An aerial wire, 0.8 mm across its jacket, leaves a watertight housing through a small O-ring. Your part shuts that ring into its seat and keeps the wire in the middle of it.

Measured from the housing's outer face, the hole is threaded M3 × 0.5 to a depth of 7.25 mm, then plain, 2.5 mm across, to its floor at 9 mm. The ring (0.74 mm bore, 1.02 mm cord) lies on the floor and needs 1.3 mm of depth. The face is flat to 3.5 mm from the hole's axis.

Members fit the part by hand, without tools. The wire must slide through when the housing's cap is drawn off along it, and must not be nicked. It works in pool water down to 3 m, where the pressure is 0.03 MPa. Make it for ten boats a year, one in each.

The ring seals by being squeezed between wire and seat: (2.5 − 0.8) / 2 = 0.85 mm for a 1.02 mm cord, or 17%. That holds only if the wire stays central, so the screw's inner end has a 0.9 mm bore.

The screw should not crush the ring. Its head stops on the housing's face, and its 2.4 mm nose ends at 7.7 mm, which leaves exactly the 1.3 mm that the ring needs. The nose enters the plain seat by 0.45 mm and so keeps the ring off the thread.

From the head inward the bore is 1.2 mm for 6 mm, with a mouth flared to 2 mm, so the wire isn't cut where it comes out. But the wire's free end comes from inside the housing and enters at the nose, where a sharp edge would catch it if it came more than 0.05 mm off centre, and could nick its jacket. So the 0.9 mm bore has a 0.2 mm chamfer there, which opens it to 1.3 mm and takes in an end up to 0.25 mm off. The flat left round it, out to 2 mm, still holds the ring in. The head is 5 mm across, 2.5 mm high and to be knurled for fingers. The program draws it smooth, so the order must call for the knurl: straight, 0.5 mm pitch. Under it a relief gives the thread a clean end. The part is turned from acetal, which is slippery and soft on the wire's jacket.

The part in CadQuery (millimetres):

```python
"""Gland screw. It seats on its head, z = 0, drawn here without the knurl; its nose points to -Z, into the housing, and shuts the aerial's O-ring in. The wire slides through, so the front cap can be drawn off along it."""

import cadquery as cq

SHAFT_CHAMFER = 0.2
AERIAL_BORE = 1.2
GLAND_THREAD = (3, 6.5)
GLAND_BORE = 0.9
GLAND_ENTRY_L = 6
GLAND_MOUTH = 2
GLAND_HEAD, GLAND_RELIEF, GLAND_NOSE = (5, 2.5), (2.3, 1.3), (2.4, 1.2)
GLAND_SCREW_L = GLAND_THREAD[1] + GLAND_NOSE[1]

(head, head_h), (d, length), (relief, relief_l), (nose, _) = GLAND_HEAD, GLAND_THREAD, GLAND_RELIEF, GLAND_NOSE
screw = (
    cq.Workplane("XZ")
    .polyline([(0, 0), (0, -GLAND_SCREW_L), (nose / 2, -GLAND_SCREW_L), (nose / 2, -length), (d / 2, (d - nose) / 2 - length),
               (d / 2, -relief_l), (relief / 2, -relief_l), (relief / 2, 0)])
    .close()
    .revolve(360, (0, 0, 0), (0, 1, 0))
    .union(cq.Workplane("XY").circle(head / 2).extrude(head_h))
    .faces("<Z or >Z").edges().chamfer(SHAFT_CHAMFER)
)
screw = (
    screw
    .faces(">Z").workplane(origin=(0, 0, 0)).cskHole(AERIAL_BORE, GLAND_MOUTH, 90, depth=GLAND_ENTRY_L)
    .faces(">Z").workplane(origin=(0, 0, 0)).hole(GLAND_BORE)
    .faces("<Z").edges(cq.selectors.RadiusNthSelector(0)).chamfer(SHAFT_CHAMFER)  # the wire's free end enters here
)

result = screw
```
